Please design the side plate of a shuttle's welded frame; one pattern must serve both sides. Datum: middle of its lower edge, x along the shuttle, z up.

- Four wheel housings, from outside: centres x = ±349.05 and ±222.45, z = 75. Pilot 61.7, four M6 on a 76 circle at 45°. Each wheel brings 2.15 kN, 40 mm outside the plate.
- Two lifting jacks, inside, at x = ±459: M8 screws at ±52 from there, z = 60 and 152; 8 mm dowels at z = 64 and 140; a grease nipple at +30, z = 127. Each brings 3.8 kN.
- Chain rollers on M10 bolts: x = ±285.75, adjustable from z = 137.7 down to 107.7.
- End plates: inner faces at x = ±544.5, up to z = 115, with 36 x 4 flanges inward along the bottom.
- Decks above: undersides at z = 177, ends at x = ±546.
- Sensor leads pass each end at z = 86.

400 a year.

Wheels and jacks both hang on this plate, so the load passes from one to the other within a single piece. It is laser-cut S235, 10 mm thick. That gives the M6 threads 8 mm of engagement and the dowels a firm press seat, with no nuts behind.

The frame is not machined after welding. The small holes are therefore drilled, tapped and reamed in a jig beforehand. The 62 mm housing bores stay as cut, with 0.3 mm play on the pilots.

The top edge is at 163, 14 below the decks. Above z = 110 the ends slope inward, away from the deck ends. The lower corners are cut back 4 mm over the end plates' flanges and bevelled at their bends.

Upright 11 mm slots let the chain rollers down 30 mm. A 20 mm notch at each end passes the leads, and 16 mm holes reach the nipples. All holes suit either side of the shuttle.

The model, in CadQuery:

```python
"""Side plate."""

import math
import cadquery as cq

LENGTH = 1100
PLATE_T = 4
FASCIA_T = 1.5
SIDE_T = 10
END_Y = LENGTH / 2 - FASCIA_T  # outer face of an end plate
INNER_Y = END_Y - PLATE_T
SIDE_H, SIDE_SHOULDER = 163, 110
FLANGE = 36
WING_WAY_Y, WING_WAY_Z, WING_WAY_D = 535, 86, 20
LEDGE_Z = 25
WHEEL_D = 100
AXLE_Z = LEDGE_Z + WHEEL_D / 2
SHAFT_D = 25
HOUSING_PCD = 76
PILOT_D = 62
CHAIN_08B = (12.7, 8.51, 7.75, 11.8, 1.6, 7, 4.45, 17)  # ISO 606: pitch, roller, inner width, plate height and thickness, tooth width, pin and its length
TRAVEL_SPROCKET = (CHAIN_08B, 18, SHAFT_D, 9, 48, 30)
CHAIN_SLACK = 0.4  # centres stand this much closer than whole links ask
WHEELBASE, BOGIE = (n * CHAIN_08B[0] - CHAIN_SLACK for n in (55, 10))
IDLER_D = 40
IDLER_GAP = 0.2
BOGIE_IDLER_Y, BOGIE_IDLER_DROP = (WHEELBASE - BOGIE) / 2, 30  # on each bogie chain's upper run: it takes up 3.1 %
LIFT_Z = 102
JACK_Y = 459
JACK_SCREWS = [(y, z) for y in (-52, 52) for z in (-42, 50)]  # from the housing's middle and the shaft's height
JACK_DOWELS = [(0, -38), (0, 38)]
DOWEL_PRESS_D = 7.98
GREASE_WAY = (30, 25)
NIPPLE_HOLE_D = 16
CLEAR = {3: 3.4, 4: 4.5, 5: 5.5, 6: 6.6, 8: 9, 10: 11, 12: 13.5}


def square_circle(pcd):
    """Four places on a bolt circle, on its diagonals."""
    return [(x * pcd / math.sqrt(8), y * pcd / math.sqrt(8)) for x in (-1, 1) for y in (-1, 1)]


def pitch_radius(chain, teeth):
    return chain[0] / 2 / math.sin(math.pi / teeth)


def idler_slot(y, z, drop):
    """The slot in which an idler's bolt goes down from (y, z)."""
    return cq.Workplane("XY").center(y, z - drop / 2).slot2D(drop + CLEAR[10], CLEAR[10], 90).extrude(SIDE_T)


AXLE_YS = [-WHEELBASE / 2, WHEELBASE / 2, BOGIE - WHEELBASE / 2, WHEELBASE / 2 - BOGIE]
SIDE_TAPS = [(y + u, AXLE_Z + v) for y in AXLE_YS for u, v in square_circle(HOUSING_PCD)]
SIDE_HOLES, SIDE_DOWELS, NIPPLES = ([(e * JACK_Y + y, LIFT_Z + z) for e in (-1, 1) for y, z in holes] for holes in (JACK_SCREWS, JACK_DOWELS, [GREASE_WAY]))
BOGIE_IDLER_Z = round(AXLE_Z + pitch_radius(*TRAVEL_SPROCKET[:2]) + CHAIN_08B[3] / 2 + IDLER_GAP + IDLER_D / 2, 1)


def make_side_plate():
    """x runs along the cart and y up."""
    flange_y = END_Y - FLANGE - 1
    half = [(flange_y, 0), (flange_y, PLATE_T), (INNER_Y - 6, PLATE_T), (INNER_Y, PLATE_T + 6), (INNER_Y, SIDE_SHOULDER), (INNER_Y - 12, SIDE_H)]
    plate = (
        cq.Workplane("XY")
        .polyline(half + [(-x, y) for x, y in reversed(half)])
        .close()
        .extrude(SIDE_T)
        .pushPoints([(-INNER_Y, WING_WAY_Z), (INNER_Y, WING_WAY_Z)])
        .slot2D(2 * (INNER_Y - WING_WAY_Y) + WING_WAY_D, WING_WAY_D)
        .extrude(SIDE_T, combine="cut")
    )
    for e in (-1, 1):
        plate = plate.cut(idler_slot(e * BOGIE_IDLER_Y, BOGIE_IDLER_Z, BOGIE_IDLER_DROP))
    for places, d in (([(y, AXLE_Z) for y in AXLE_YS], PILOT_D), (NIPPLES, NIPPLE_HOLE_D), (SIDE_TAPS, 6), (SIDE_HOLES, CLEAR[8]), (SIDE_DOWELS, DOWEL_PRESS_D)):
        plate = plate.pushPoints(places).circle(d / 2).extrude(SIDE_T, combine="cut")
    return plate


result = make_side_plate()
```
